The first gear of a small wheel drive goes straight onto the motor's shaft. Measured from the motor's mounting face, the gearbox floor ends at 2 mm and the shaft at 8 mm. The shaft is 2 mm thick and knurled.

The pinion drives a moulded wheel of 39 teeth, module 0.5, 20 degrees, profile shift -0.3, whose face runs from 2.3 to 4.8 mm. The axes are 12.75 mm apart, and the stage must reduce 3.25 to 1. The motor turns at about 5,000 rpm in both directions, and gives 0.013 N m when the wheel is blocked. The gearbox is greased for life and should be quiet. There are two drives in each robot: 120,000 a year.

A ratio of 3.25 against 39 teeth means 12 teeth. With so few, a plain 20-degree tooth is undercut, so I shift the profile by +0.3. That balances the wheel's -0.3 and keeps the distance at 0.5 x 51 / 2 = 12.75 mm.

At stall the tooth carries 0.013 / 0.003 = 4.3 N, about 12 MPa over the 2.5 mm face. Acetal takes that easily, runs quietly and moulds accurately.

The pinion starts 0.2 mm above the floor and is 4.2 mm long. That is 1.6 mm more than the mesh needs at its outer end, and gives the press fit more length on the knurl. The bore is 1.96 mm, with 1.5 mm of plastic between it and the tooth roots. The gate sits on the end face, away from the teeth.

CAD program (CadQuery, mm):

```python
"""Motor pinion."""

import math
import cadquery as cq


def polar(r, angle):
    return r * math.cos(math.radians(angle)), r * math.sin(math.radians(angle))


WALL = 2
TIGHT = 0.04
WHEEL_STAGES = [(0.5, 12, 39), (0.5, 14, 42), (0.7, 13, 34), (0.8, 13, 31)]  # module, pinion, wheel
GEAR_FACES = [(2.3, 4.8), (5.1, 7.6), (7.9, 10.9), (11.2, 16.2)]  # from the motor's mounting face
SHIFT = 0.3
BACKLASH = 0.08
WHEEL_MOTOR = (24.4, 30.8, 6.4, 1.7, 2, 8, 8.5, 3)


def gear(module, teeth, shift, turn=0):
    """Involute teeth of 20 degrees. One tooth points along turn."""
    pressure, pitch = math.radians(20), module * teeth / 2
    base, tip, root = pitch * math.cos(pressure), pitch + module * (1 + shift), pitch - module * (1.25 - shift)

    def flank(r, middle, side):
        roll = math.acos(min(base / r, 1))
        half = (math.pi / 2 + 2 * shift * math.tan(pressure) - BACKLASH) / teeth + math.tan(pressure) - pressure - math.tan(roll) + roll
        return polar(r, middle + side * math.degrees(half))

    foot = base
    knee = (2 * foot + tip) / 3
    outline = cq.Workplane("XY").moveTo(*flank(root, turn, -1))
    for k in range(teeth):
        middle = turn + k * 360 / teeth
        if k > 0:
            outline = outline.lineTo(*flank(root, middle, -1))
        outline = (
            outline.lineTo(*flank(foot, middle, -1))
            .threePointArc(flank(knee, middle, -1), flank(tip, middle, -1))
            .lineTo(*flank(tip, middle, 1))
            .threePointArc(flank(knee, middle, 1), flank(foot, middle, 1))
            .lineTo(*flank(root, middle, 1))
        )
    return outline.close()


def pinion(stage):
    return gear(stage[0], stage[1], SHIFT)


z0, z1 = WALL + 0.2, GEAR_FACES[0][1] + 1.6

result = (
    pinion(WHEEL_STAGES[0])
    .extrude(z1 - z0)
    .faces(">Z")
    .workplane(origin=(0, 0, 0))
    .hole(WHEEL_MOTOR[4] - TIGHT)
    .translate((0, 0, z0))
)
```
